- Inner wall of the elbow at the top of an upright cable duct, where four leads of up to 10 mm turn to horizontal.
- Datum: the back face of the duct's trough, at the elbow's lower edge. x is positive into the duct, z up.
- Trough: 100 mm wide; its back reaches up to z 25, and the throat laps behind it.
- Outer wall of the elbow: 2 mm sheet. Its outside runs up x 62 to z 92, slants to x -34, z 188, then runs level to x -135.
- Two side cheeks, 100 mm apart, close the elbow and are cut to suit.
- The passage should stay about 60 mm deep all the way round.
- Indoor dust; no load but the leads.
- 30 a year.

A square inner corner would pinch the leads where they turn. I let the throat follow the outer wall's slant, with two 45 degree folds in one strip of 2 mm DC01, 100 mm wide to fit between the cheeks.

Its outer face runs up x -2 to z 66, slants to x -60, z 124, and then runs level to x -135, flush with the outer wall's end. The metal lies toward the passage, so the upright part fits flat behind the trough's back.

The slant's place comes from the passage. The outsides of the two slanted walls are 90/√2 = 63.6 mm apart, and two sheets of 2 mm leave 59.6 mm. The straight parts leave 60 mm, so the leads never meet a narrow spot.

The leads run over the outside of the folds, where a 4 mm radius leaves no sharp corner to rub on.

The model, in OpenSCAD:

```openscad
/* Elbow throat. */

$fn = 96;

SHEET = 2;
SHEET_R = 2;
DUCT_W = 100;
DUCT_D = 60;
ELBOW_H = 188;
ELBOW_KNEE = 96;
ELBOW_OUT = 135;

under = ELBOW_H - DUCT_D - 2 * SHEET;
inner_knee = ELBOW_KNEE - 38;
run_out = 10;  // length beyond each cut end of the sheet
eps = 0.01;

// The space under the inner face of the elbow, run out past both ends.
module throat_space() {
    polygon([
        [-ELBOW_OUT - run_out, -run_out],
        [-SHEET, -run_out],
        [-SHEET, under - inner_knee],
        [-SHEET - inner_knee, under],
        [-ELBOW_OUT - run_out, under]
    ]);
}

// The section of bent sheet: the metal lies around the space, cut off at the trough and the mouth.
module strip(t = SHEET, radius = SHEET_R) {
    intersection() {
        difference() {
            offset(r = radius + t) offset(delta = -radius) throat_space();
            offset(r = radius) offset(delta = -radius) throat_space();
        }
        translate([-ELBOW_OUT, 0])
            square([ELBOW_OUT + eps, under + t + eps]);
    }
}

rotate([90, 0, 0])
    linear_extrude(height = DUCT_W, center = true)
        strip();
```
